The contractor fills a drone's spray tank many times a day, in wet gloves. This is the closure of that opening.

- Neck: 110 mm thread, 3 mm pitch, from 2 to 16 mm below the mouth. The tank's surface begins at 16 mm.
- The mouth has a narrow sealing bead on a 98 mm circle.
- Gasket, supplied: 112 mm outside, 92 mm inside, 2 mm thick. It must stay with the closure when that is taken off.
- Closed and opened by hand, without a tool.
- Holds back splashing liquid, up to 5 kPa.
- Crop chemicals and sunlight.
- Our moulds cannot unscrew, so threads are cut afterwards.
- 500 a year.

Polypropylene resists the spray chemicals and machines cleanly. Sunlight makes the plain grade brittle, and a brittle skirt cracks at its thread, so the cap must be moulded in a UV-stabilised outdoor grade. The cap is injection moulded with 2.4 mm of stock in its bore, and the thread is then cut on a lathe.

It is 18 mm high up to its flat top, and 23 mm with the boss and pip. The skirt ends 13.5 mm below the mouth, 2.5 mm clear of the tank, and 10 mm of thread gives just over three turns. Behind the thread a 112 mm groove holds the gasket, which is wider than the thread and so cannot fall out. The bead squeezes it by 15 %, from 2 to 1.7 mm. At 5 kPa the liquid lifts the cap with only about 38 N.

The top is 2.8 mm thick, and the skirt is 2.8 mm outside the thread. Twenty-four ribs round the skirt give wet gloves a hold. A low 36 mm boss with a small pip stands on top. Both are hollow underneath, so that they don't sink.

The part in CadQuery (millimetres):

```python
"""Filler cap."""

import cadquery as cq

FILLER_NECK = 110
CAP_H, CAP_WALL, GASKET_T = 18, 2.8, 2
GASKET_GROOVE, GASKET_LIP = 2.25, 1  # the gasket is wider than the thread, and snaps into a groove behind it


def turned(profile):
    """Revolves a profile of (radius, z) about the z axis."""
    return cq.Workplane("XZ").polyline(profile).close().revolve(360, (0, 0, 0), (0, 1, 0))


GASKET_SQUEEZED = GASKET_T * 0.85


def cap_skin(neck_d, ribs, boss):
    """A screw cap, solid, with grip ribs; z = 0 is the neck's mouth."""
    top, r = GASKET_SQUEEZED + CAP_WALL, neck_d / 2 + CAP_WALL
    skin = turned([(0, top - CAP_H), (r + 0.3, top - CAP_H), (r, top), (0, top)])
    skin = skin.faces(">Z").edges().fillet(2.5)
    rib = cq.Solid.makeCone(2.2, 1.6, CAP_H - 3)
    grip = (
        cq.Workplane("XY", origin=(0, 0, top - CAP_H))
        .polarArray(r - 0.9, 0, 360, ribs)
        .eachpoint(lambda loc: rib.moved(loc), True)
    )
    raised = turned([
        (0, top),
        (boss / 2, top),
        (boss / 2 - 1, top + BOSS_H),
        (PIP_D / 2, top + BOSS_H),
        (PIP_D / 2 - 1, top + BOSS_H + PIP_H),
        (0, top + BOSS_H + PIP_H),
    ])
    return skin.union(grip).union(raised)


def screw_cap(neck_d, ribs, boss):
    z = GASKET_SQUEEZED
    inside = turned([
        (0, z - CAP_H),
        (neck_d / 2, z - CAP_H),
        (neck_d / 2, z - GASKET_GROOVE),
        (neck_d / 2 + GASKET_LIP, z - GASKET_GROOVE),
        (neck_d / 2 + GASKET_LIP, z),
        ((boss - 5) / 2, z),
        ((boss - 7) / 2, z + BOSS_H),
        ((PIP_D - 5) / 2, z + BOSS_H),
        ((PIP_D - 7) / 2, z + BOSS_H + PIP_H),
        (0, z + BOSS_H + PIP_H),
    ])
    return cap_skin(neck_d, ribs, boss).cut(inside)


BOSS_H, PIP_D, PIP_H = 2, 12, 3  # on the filler cap
FILLER_CAP = (FILLER_NECK, 24, 36)

result = screw_cap(*FILLER_CAP)
```
